A lift's gearbox stands on this plate, which closes the aluminium body below. Datum: the ball screw's axis at the body's upper end, y forward. The gearbox has a 90 mm square flange, an 80 mm pilot 4 mm long and four M6 screws on a 100 mm circle; a 40 mm coupling turns beneath it. The body, 172 mm wide, has M5 threads at x ±80, y −37 and 8.5, and 6 mm dowels at x ±60, y −37; its back, y −44, alone may touch the upright behind. Two buffers with M5 studs hang at x ±52, y 25 and push up with 6 kN together. Three sensor leads rise at x 37, y −21, inside a solid rib spanning x 41 to 66, and leave beside the gearbox through a grommet for a 12 mm hole in 3 mm sheet. A front cover at y 42 screws on with M4 at x ±26, 10 mm above the datum. Yearly: 120.

The gearbox must sit on the screw's axis, so its 80 mm pilot seat, the dowel holes and the screw holes are bored in one clamping. A 44 mm hole passes the coupling.

The buffers push in front of both rows of body screws. The front row therefore takes 6,000 × 62 / 45.5 = 8.2 kN, or 4.1 kN for each M5, half its proof load. The plate is 18 mm thick, milled from 6061, with 12 mm left under those heads.

The leads need a detour. The grommet must stand at x 54 to clear the gearbox flange, but the solid rib lies under it. I mill a slot from below, 32 × 18 mm and 15 mm deep. It opens inside the rib, leads the wires over it, and leaves the 3 mm of metal that the grommet grips. Its inner end breaks into the floor of the pilot seat, up to 3.8 mm in from the seat's wall. The wall keeps its upper 3 mm there, which still centres the gearbox.

The back edge ends at y −43.5, clear of the upright. The front is flat in the middle for the cover.

CAD program (FreeCAD, mm):

```python
"""Top plate. Its upper face, under the gearbox, lies on z = 0; the brief's datum is its underside, z = -18."""

import math
import FreeCAD as App
import Part
from FreeCAD import Vector

PITCH = {3: 0.5, 4: 0.7, 5: 0.8, 6: 1, 8: 1.25}
TAP_DRILL = {3: 2.5, 4: 3.3, 5: 4.2, 6: 5, 8: 6.8}
CLEARANCE = {3: 3.4, 4: 4.5, 5: 5.5, 6: 6.6, 8: 9}  # ISO 273, medium
COUNTERBORE = {5: 9.5, 6: 11, 8: 15}
DRILL_PAST = 3  # pitches of drilled hole under a blind thread
LEAD_IN = 0.5
STAND_OFF = 0.5  # between an edge that must not bear and the piece beside it
DOWEL_D = 6
SLIP = 0.02
BLOCK_H = 30
UPRIGHT_Y = 140
UPRIGHT_T = 16
LIFT_Y = 200
LIFT_W = 172
LIFT_H = 365
TOP_T = 18
LIFT_BACK = UPRIGHT_Y + UPRIGHT_T - LIFT_Y
LIFT_SEAT = -14
LIFT_RAIL_X = 52
PLATE_SCREWS = [(x, y) for x in (-80, 80) for y in (-37, 8.5)]
PLATE_SINK, PLATE_CORNER = 6, 3
PLATE_DOWELS = [(-60, -37), (60, -37)]
COVER_FLAT = 88
COVER_FRONT = 45
COVER_EDGE = 39
COVER_T = 3
COVER_SCREW_X, COVER_SCREW_Z = (-26, 26), (8, LIFT_H - 8)
SLIDER_T = 18
SLIDER_BACK = LIFT_SEAT + BLOCK_H
LIFT_BUFFERS = [(x, SLIDER_BACK + SLIDER_T / 2) for x in (-LIFT_RAIL_X, LIFT_RAIL_X)]
BUFFER_THREAD = 9
COUPLING_WAY = 44
CAP_THREAD = 9
PILOT_D = 80
PILOT_L = 4
LIFT_FLANGE_PCD = 100
LIFT_FLANGE_SCREWS = [(x * LIFT_FLANGE_PCD / math.sqrt(8), y * LIFT_FLANGE_PCD / math.sqrt(8)) for x in (-1, 1) for y in (-1, 1)]
RUBBER_GROMMET_HOLE = 12  # hole in the panel
RUBBER_GROMMET_T = 3  # panel thickness
RUBBER_GROMMET_OD = 16  # flange diameter
LEAD_HOLE, LEAD_POCKET_L, LEAD_POCKET_W = (54, -21), 32, RUBBER_GROMMET_OD + 2
LEAD_POCKET = (LEAD_HOLE[0] - (LEAD_POCKET_L - LEAD_POCKET_W) / 2, LEAD_HOLE[1])
LEAD_POCKET_DEPTH = TOP_T - RUBBER_GROMMET_T
UP, DOWN, FRONT = (0, 0, 1), (0, 0, -1), (0, 1, 0)


def on(way, level, points):
    """Places on the face that looks that way at that level; each point gives the other two coordinates."""
    axis = {FRONT: 1, UP: 2, DOWN: 2}[way]
    return [(Vector(*p[:axis], level, *p[axis:]), Vector(*way)) for p in points]


def drilled(body, places, diameter, depth):
    for point, way in places:
        body = body.cut(Part.makeCylinder(diameter / 2, depth, point, way * -1))
    return body


def tapped(body, places, size, depth):
    """Blind threads, with the drilled hole that runs on under them."""
    body = drilled(body, places, size, depth)
    return drilled(body, places, TAP_DRILL[size], depth + DRILL_PAST * PITCH[size])


def counterbored(body, places, size, sink, depth):
    body = drilled(body, places, CLEARANCE[size], depth)
    return drilled(body, places, COUNTERBORE[size], sink)


def seat(body, places, diameter, depth):
    """A bore that fits, with its lead-in."""
    body = drilled(body, places, diameter, depth)
    for point, way in places:
        body = body.cut(Part.makeCone(diameter / 2 + LEAD_IN, diameter / 2, LEAD_IN, point, way * -1))
    return body


def outline(points):
    """A closed face through (x, y) corners."""
    corners = [Vector(x, y, 0) for x, y in points]
    return Part.Face(Part.makePolygon(corners + corners[:1]))


def slot(centre, level, length, width):
    """A face with round ends, lying along x."""
    x, y = centre
    r = width / 2
    a = length / 2 - r
    p1, p2 = Vector(x - a, y - r, level), Vector(x + a, y - r, level)
    p3, p4 = Vector(x + a, y + r, level), Vector(x - a, y + r, level)
    return Part.Face(Part.Wire([
        Part.LineSegment(p1, p2).toShape(),
        Part.Arc(p2, Vector(x + a + r, y, level), p3).toShape(),
        Part.LineSegment(p3, p4).toShape(),
        Part.Arc(p4, Vector(x - a - r, y, level), p1).toShape(),
    ]))


def mirrored(half):
    return half + [(-u, v) for u, v in half[::-1]]


PLATE_FRONT = COVER_FRONT - COVER_T
PLATE_BACK = LIFT_BACK + STAND_OFF  # only the body seats on the upright
PLATE_OUTLINE = mirrored([(LIFT_W / 2 - PLATE_CORNER, PLATE_BACK), (LIFT_W / 2, PLATE_BACK + PLATE_CORNER), (LIFT_W / 2, COVER_EDGE - COVER_T - 1),
                          (COVER_FLAT / 2 - 2, PLATE_FRONT)])
TOP_COVER_SCREWS = [(x, COVER_SCREW_Z[1] - LIFT_H) for x in COVER_SCREW_X]

plate = outline(PLATE_OUTLINE).extrude(Vector(0, 0, -TOP_T))
plate = seat(plate, on(UP, 0, [(0, 0)]), PILOT_D, PILOT_L + LEAD_IN)
plate = drilled(plate, on(UP, 0, [(0, 0)]), COUPLING_WAY, TOP_T)
plate = drilled(plate, on(UP, 0, LIFT_FLANGE_SCREWS), 6, TOP_T)
plate = counterbored(plate, on(UP, 0, PLATE_SCREWS), 5, PLATE_SINK, TOP_T)
plate = drilled(plate, on(UP, 0, PLATE_DOWELS), DOWEL_D + SLIP, TOP_T)
plate = drilled(plate, on(UP, 0, [LEAD_HOLE]), RUBBER_GROMMET_HOLE, TOP_T)
plate = plate.cut(slot(LEAD_POCKET, -TOP_T, LEAD_POCKET_L, LEAD_POCKET_W).extrude(Vector(0, 0, LEAD_POCKET_DEPTH)))
plate = tapped(plate, on(DOWN, -TOP_T, LIFT_BUFFERS), 5, BUFFER_THREAD)
plate = tapped(plate, on(FRONT, PLATE_FRONT, TOP_COVER_SCREWS), 4, CAP_THREAD)

result = plate.removeSplitter()
Part.show(result)
```
